- Task: let a robot's turret turn half a circle each way from its front, then halt it one degree later. A dog under the turret pushes this piece against a crush tube at either end of a channel behind the base.
- Datum: the channel's floor and middle. The channel is 64 mm wide and 47 mm deep; the tubes' mouths stand 172 mm apart.
- Tubes: axis 30 mm above the floor, mouth 41.5 mm across. The whole mouth must be backed.
- Two keeper plates, 12.7 mm thick, cover the channel and leave a 48 mm slot.
- Dog: 40 mm across, on a 305 mm radius, its lower end 62 mm above the floor. The turret's ring is at 83 mm.
- Force: 26 kN from the drive, 90 kN in a crash.
- Volume: 300 a year.

One degree past half a turn the dog's centre is 305 × sin 1° = 5 mm past the middle. With the dog's 20 mm radius and half of a 32 mm nose, the slider must travel 41 mm. That leaves 172 − 2 × 41 = 90 mm for its length.

It is milled from a block in three tiers. The foot, 63.6 mm wide and 46.6 mm high, slides under the keepers, which hold it down when the dog tips it. A 46 mm ridge runs its full length in the slot, up to 54 mm, and so backs the top of the tube's mouth at 51 mm.

The nose rises to 79 mm, 4 mm under the ring, and overlaps the dog by 17 mm. In a crash its root sees 90 kN × 16.5 mm, or 190 MPa in a 32 by 46 mm section. 42CrMo4 takes that without bending, so only the tube should need renewing.

The model, in CadQuery:

```python
"""Stop slider."""

import cadquery as cq

SLIDER, SLIDER_RIDGE, SLIDER_NOSE = (90, 64, 47), (46, 7), (32, 32)  # length, width and height; the ridge's width and the nose's length, each with its height above that
SLIDER_PLAY = 0.4


def prism(length, width, start, end, r=3):
    """A centred block from start to end along Z, with rounded upright edges."""
    return (
        cq.Workplane("XY", origin=(0, 0, start))
        .rect(length, width)
        .extrude(end - start)
        .edges("|Z")
        .fillet(r)
    )


# foot, ridge and nose
foot = prism(SLIDER[0], SLIDER[1] - SLIDER_PLAY, 0, SLIDER[2] - SLIDER_PLAY)
ridge = prism(SLIDER[0], SLIDER_RIDGE[0], SLIDER[2] - SLIDER_PLAY, SLIDER[2] + SLIDER_RIDGE[1])
nose = prism(SLIDER_NOSE[0], SLIDER_RIDGE[0], SLIDER[2] + SLIDER_RIDGE[1], SLIDER[2] + SLIDER_NOSE[1])

result = foot.union(ridge).union(nose)
```
